- Locks a transceiver in its cage and lets go when a handle's cam pushes it. Sizes in mm from its pivot axis; "behind" is toward the tail.
- Pivot: a 1.2 pin across a channel 5.3 wide. The channel's roof is 0.2 above the axis in front, up to 3.0 ahead, then slopes up to 1.35 above at 0.7 ahead and stays there to 3.8 behind. Then, to 10.7 behind, it is open up to a board 3.5 above.
- Nose underside 1.2 below the axis. Tail underside 1.25 above, from 5.4 behind.
- Cage tab: takes a post 2.6 wide, 2.6 long and 0.65 proud of the tail's underside, its square shoulder 7.9 behind. It must hold a 90 N pull, and enter by itself.
- Cam: 11.7 ahead, it descends to 1.55 below the axis. At rest it offers a ledge 0.4 above the axis, 12.0 to 13.7 ahead, in a notch that runs from 0.65 to 4.5 off centre on one side.
- A 2.0 coil spring, 2.7 behind, pushes down from the roof.
- 200,000 a year.

The part is a flat lever with a hook, a post and a spring seat, all visible from above or below, so it is die cast in zinc and plated. Only the 1.35 mm pivot bore is drilled.

The front plate is 1.1 mm thick, 0.3 under the channel's roof. A tongue 1.5 mm wide runs from it to the cam, with a hook that rests under the cam's ledge. When the cam comes down, the lever turns about 7.1° and the post rises 7.9 x sin 7.1° = 0.98 mm, clear of the tab.

The pull acts 0.9 mm above the axis, so 90 N turns the post outward with 83 N·mm and can't release it. Behind the square shoulder a ramp lets the post ride over the tab on the way in.

The rear arm is 0.95 mm thick and lies 0.2 above the tail's underside. A pad meets the roof at 7.3°, before the arm reaches the board.

CAD program (CadQuery, mm):

```python
"""Latch rocker. The origin lies 9.5 ahead of the pivot axis and 1.2 below it, midway across the channel; y runs toward the tail, z up."""

from math import cos, radians, sin
import cadquery as cq

TAIL_L = 47.5
POST_W, POST_L, POST_H, POST_TO_REAR = 2.6, 2.6, 0.65, 45
NOSE_L = 13.9
STOP_Y = 14.9
TAIL_Z = 2.45
REAR = STOP_Y + TAIL_L
GAP = 0.05
WALL = 0.65
CHANNEL_Z = (1.4, 2.55)
HATCH_Y = (13.3, 20.2)
PIVOT_Z = 1.7
NOTCH_Z = -0.1
ROCKER_Y, ROCKER_Z, ROCKER_W, ROCKER_T, ROCKER_LIFT = 9.5, 1.2, 5.1, 1.1, 7.3
TONGUE_W, TONGUE_Y, HOOK_L, WEB_L = 1.5, -4.55, 0.9, 1.7
LATCH_Z, LATCH_T = TAIL_Z + 0.2, 0.95  # the rear arm stays clear of the cage's floor
ROCKER_BORE = 1.35
COIL_Y = 12.2
COIL_D = 2
COIL_SEAT = 0.6


def both_sides(*points):
    """The outline that is symmetric about its vertical axis."""
    return cq.Workplane("XY").polyline([*points, *[(-u, v) for u, v in reversed(points)]]).close()


drilled = True

hook_z, shoulder, deck = PIVOT_Z + NOTCH_Z, REAR - POST_TO_REAR, 1.9
arm_top, heel, tip, tip_w = LATCH_Z + LATCH_T, shoulder + 0.7, shoulder + POST_L, 0.8
lift = radians(ROCKER_LIFT)
stop_z = ROCKER_Z + (CHANNEL_Z[1] - ROCKER_Z) * cos(lift) - (HATCH_Y[0] - ROCKER_Y) * sin(lift)

# Lever: front plate, hub, spring deck, and a rear arm that narrows with the post
hub = cq.Workplane("YZ").center(ROCKER_Y, ROCKER_Z)
rocker = (
    cq.Workplane("YZ")
    .polyline([(WALL + 0.3, 0), (NOSE_L, 0), (STOP_Y - 0.1, LATCH_Z), (tip, LATCH_Z), (tip, LATCH_Z + 0.45),
               (shoulder, arm_top), (NOSE_L + 0.3, arm_top), (NOSE_L - 0.2, deck), (ROCKER_Y, deck),
               (ROCKER_Y - 3, ROCKER_T), (WALL + 0.3, ROCKER_T)])
    .close()
    .extrude(ROCKER_W / 2, both=True)
    .union(hub.circle(ROCKER_Z - GAP).extrude(ROCKER_W / 2, both=True))
)
if drilled:
    rocker = rocker.cut(hub.circle(ROCKER_BORE / 2).extrude(ROCKER_W, both=True))
rocker = rocker.intersect(
    both_sides((ROCKER_W / 2, 0), (ROCKER_W / 2, heel), (tip_w / 2, tip)).extrude(arm_top)
)

# A pad that meets the channel's roof before the arm can reach the board, and the spring's seat
pad_y = (COIL_Y + COIL_D / 4, NOSE_L)
pad = (
    cq.Workplane("XY", origin=(0, sum(pad_y) / 2, deck))
    .rect(2 * COIL_D, pad_y[1] - pad_y[0])
    .extrude(stop_z - deck)
)
seat = cq.Solid.makeCone(
    COIL_D / 2 + GAP, COIL_D / 2 + 2 * GAP, stop_z - COIL_SEAT, pnt=cq.Vector(0, COIL_Y, COIL_SEAT)
)
rocker = rocker.union(pad).cut(cq.Workplane(obj=seat))

# Tongue, whose hook lies under the bail's cam, with a web at its root
tongue = (
    cq.Workplane("YZ", origin=(-ROCKER_W / 2, 0, 0))
    .polyline([(TONGUE_Y, 0), (WALL + 0.3, 0), (WALL + 0.3, ROCKER_T), (TONGUE_Y + HOOK_L + 0.9, ROCKER_T),
               (TONGUE_Y + HOOK_L, hook_z), (TONGUE_Y, hook_z)])
    .close()
    .extrude(TONGUE_W)
    .edges("|X and >Z")
    .fillet(0.45)
)
web = (
    cq.Workplane("XY", origin=(TONGUE_W - ROCKER_W / 2, WALL + 0.3, 0))
    .polyline([(0, 0), (0, -WEB_L), (WEB_L, 0)])
    .close()
    .extrude(ROCKER_T)
)
rocker = rocker.union(tongue).union(web)

# Latch post, SFF-8432: a square shoulder, then a ramp that narrows to the rear
ramp = (
    cq.Workplane("YZ")
    .polyline([(shoulder, TAIL_Z - POST_H), (heel, TAIL_Z - POST_H), (tip, LATCH_Z), (shoulder, LATCH_Z)])
    .close()
    .extrude(POST_W / 2, both=True)
)
post = ramp.intersect(
    both_sides((POST_W / 2, shoulder), (POST_W / 2, heel), (tip_w / 2, tip)).extrude(LATCH_Z)
)

result = rocker.union(post)
```
